A strapping tool's press uses two levers to turn a piston's push into a short, hard stroke. Design the lever; 2,400 a year.

Take the pivot's centre as origin, z up, in mm. The lever swings on a 10.96 mm pin, from 6° inward to 40° outward. Its upper end joins a link 7.8 thick through a 6 mm dowel, 24 long, at 32 from the pivot; the dowel must stay put in the lever while the link turns on it. The link's end is round, of 5.5 radius; at the outward end of the swing the link points inboard, 18° past square to the arm, toward the pivot. The link pushes with up to 6.3 kN.

Outboard of the pivot, the lever presses down on a flat, hardened slide. The slide's top must lie 7.5 below the pivot at the inward end of the swing and 13.1 below it at the outward end. There the force reaches 32.5 kN. The room is 28.3 wide across the lever. Grease is supplied, but scale gets in.

The two slide heights settle the nose. A round nose of radius R, centred a distance a outboard, reaches a·sin θ + R below the pivot. With 7.5 at −6° and 13.1 at 40°, a is 7.5 mm and R is 8.3 mm.

Width keeps the contact bearable. At 27.4 mm, nearly the whole room, 32.5 kN on that radius gives about 2,300 MPa. This calls for a hard skin on a tough core, so the lever is milled from 16MnCr5 and case-hardened to 60 HRC, and its bores are ground.

An 8 mm fork takes the link, so the dowel is loaded in double shear: 6,300 / (2 × 28.3) = 111 MPa. Its holes are 0.02 mm under size to hold the dowel. The nose ends just past its last point of contact, and a hollow of 12 mm radius blends it into the arm.

CAD program (CadQuery, mm):

```python
"""Press lever."""

from math import asin, atan2, cos, hypot, radians, sin
import cadquery as cq

PIN_DS = (10, 11, 9)
PIVOT_D = PIN_DS[1]
ARM = 32
EYE_R = 5.5
LINK_PIN = 6
LEVER_W = 27.4
GRIP = 0.02
NOSE = (7.5, 0)
NOSE_R = 8.3
HUB_R = 7.5
SHUT = 40
FORK = 8
FORK_Z = 23.5


def turned(point, angle):
    c, s = cos(radians(angle)), sin(radians(angle))
    return point[0] * c - point[1] * s, point[0] * s + point[1] * c


def belt(*wheels):
    """The outline of a belt laid anticlockwise round circles (x, y, radius); a negative radius is a hollow."""
    runs = []
    for (x0, y0, r0), (x1, y1, r1) in zip(wheels, wheels[1:] + wheels[:1]):
        heading = atan2(y1 - y0, x1 - x0) - asin((r1 - r0) / hypot(x1 - x0, y1 - y0))
        out = cq.Vector(sin(heading), -cos(heading))
        runs.append((cq.Vector(x0, y0) + out * r0, cq.Vector(x1, y1) + out * r1))
    outline = cq.Workplane("XZ").moveTo(runs[0][0].x, runs[0][0].y)
    for (_, b), (c, _) in zip(runs, runs[1:] + runs[:1]):
        outline = outline.lineTo(b.x, b.y)
        if (c - b).Length > 1e-6:
            outline = outline.tangentArcPoint((c.x, c.y), relative=False)
    return outline.close()


tip = cq.Vector(*NOSE) + cq.Vector(*turned((NOSE_R - 0.99, 0), SHUT - 86))  # the nose ends just past its last point of contact
lever = (
    belt((0, 0, HUB_R), (*NOSE, NOSE_R), (tip.x, tip.y, 1), (15, 19, -12), (0, ARM, EYE_R))
    .moveTo(0, 0)
    .circle(PIVOT_D / 2)
    .moveTo(0, ARM)
    .circle((LINK_PIN - GRIP) / 2)
    .extrude(LEVER_W / 2, both=True)
)
fork = cq.Workplane("XY", origin=(0, 0, FORK_Z)).box(ARM, FORK, ARM, centered=(True, True, False))

result = lever.cut(fork)
```
